This is the rear end of a small brushless motor. It carries the rotor's rear bearing and the holding brake, and centres the bearing on the motor's housing.

Datum: the shaft's axis and the housing's end face.
- Housing: 63 mm outside, 50 mm bore, with four M3 threads on a 56.5 circle, 30° either side of the y axis
- Windings: they end 2 mm inside the end face
- Bearing: 19 outside, 5 wide, its front 1.5 mm inside the end face; the shaft behind it is at most 10 mm
- Brake: a flange of 50 mm seats 5 mm behind the end face, with three M3 on a 44 circle, one of them on the y axis
- Side plates: 54 mm apart in x, so the round case must pass between them

Loads are small: 0.4 N m from the brake. The bearing must not turn or creep in years of walking. We build 240 a year.

Concentric seats matter more here than strength. The shield is milled from 7075: a 63 mm disc, 5 mm thick, with a 50 mm pilot that enters the housing by 1.5 mm and stops 0.5 mm short of the windings. Two flats at 53.5 mm let it pass between the side plates.

The bearing's seat opens from the motor's side and is 5.2 mm deep, with a lip of 16.5 mm bore behind it. It is 0.03 mm larger than the bearing. The bearing slides in without force on its balls, and retaining compound then keeps it from creeping.

The housing screws lie midway between pilot and rim. Their 5.5 mm heads clear the brake's flange by 0.5 mm, so the brake can be taken off while the motor stays closed. The brake's three M3 threads go right through the disc.

CAD program (OpenSCAD, mm):

```openscad
/* Motor shield. The rear bearing finds its place in the seat, and retaining compound then holds it there.

Z runs along the shaft's axis toward the brake; the housing's end face lies at Z = 144.5. */

$fn = 180;
eps = 0.01;

HOUSING_L = 184;
CASE_D = 63;
CASE_FLATS = 53.5;
STATOR_D = 50;
ROTOR_BEARING = [10, 19, 5];
ROTOR_BEARING_ZS = [112, 143];
ROTOR_LIP = 16.5;
SHIELD_Z = 144.5;
SHIELD_T = 5;
SHIELD_PCD = 56.5;
BRAKE_PCD = 44;
BRAKE_Z = SHIELD_Z + SHIELD_T;
SHIELD_SCREWS = [60, 120, 240, 300];
BRAKE_SCREWS = [90, 210, 330];
M3_CLEARANCE = 3.4;
BRAKE_SCREW_HOLE = 3;

module on_circle(d, angles) {
    for (a = angles)
        translate([d / 2 * cos(a), d / 2 * sin(a), 0])
            children();
}

// The round cases pass between the side plates.
module case_flats() {
    intersection() {
        children();
        cube([CASE_FLATS, 2 * CASE_D, 2 * HOUSING_L], center = true);
    }
}

// Bearing seat with a 45 degree lead-in, and the lip behind it.
module bearing_bore() {
    seat_r = ROTOR_BEARING[1] / 2 + 0.015;
    sink_r = ROTOR_BEARING[1] / 2 + 0.3;
    seat_depth = ROTOR_BEARING[2] + 0.2;
    top = BRAKE_Z - ROTOR_BEARING_ZS[1] + eps;

    translate([0, 0, ROTOR_BEARING_ZS[1]])
        rotate_extrude()
            polygon([
                [0, -eps],
                [sink_r + eps, -eps],
                [seat_r, sink_r - seat_r],
                [seat_r, seat_depth],
                [ROTOR_LIP / 2, seat_depth],
                [ROTOR_LIP / 2, top],
                [0, top]
            ]);
}

module through_hole(d) {
    translate([0, 0, ROTOR_BEARING_ZS[1] - 1])
        cylinder(d = d, h = BRAKE_Z - ROTOR_BEARING_ZS[1] + 2);
}

module shield() {
    difference() {
        case_flats() {
            union() {
                translate([0, 0, SHIELD_Z])
                    cylinder(d = CASE_D, h = SHIELD_T);
                translate([0, 0, ROTOR_BEARING_ZS[1]])
                    cylinder(d = STATOR_D, h = SHIELD_T);
            }
        }
        bearing_bore();
        on_circle(SHIELD_PCD, SHIELD_SCREWS)
            through_hole(M3_CLEARANCE);
        on_circle(BRAKE_PCD, BRAKE_SCREWS)
            through_hole(BRAKE_SCREW_HOLE);
    }
}

shield();
```
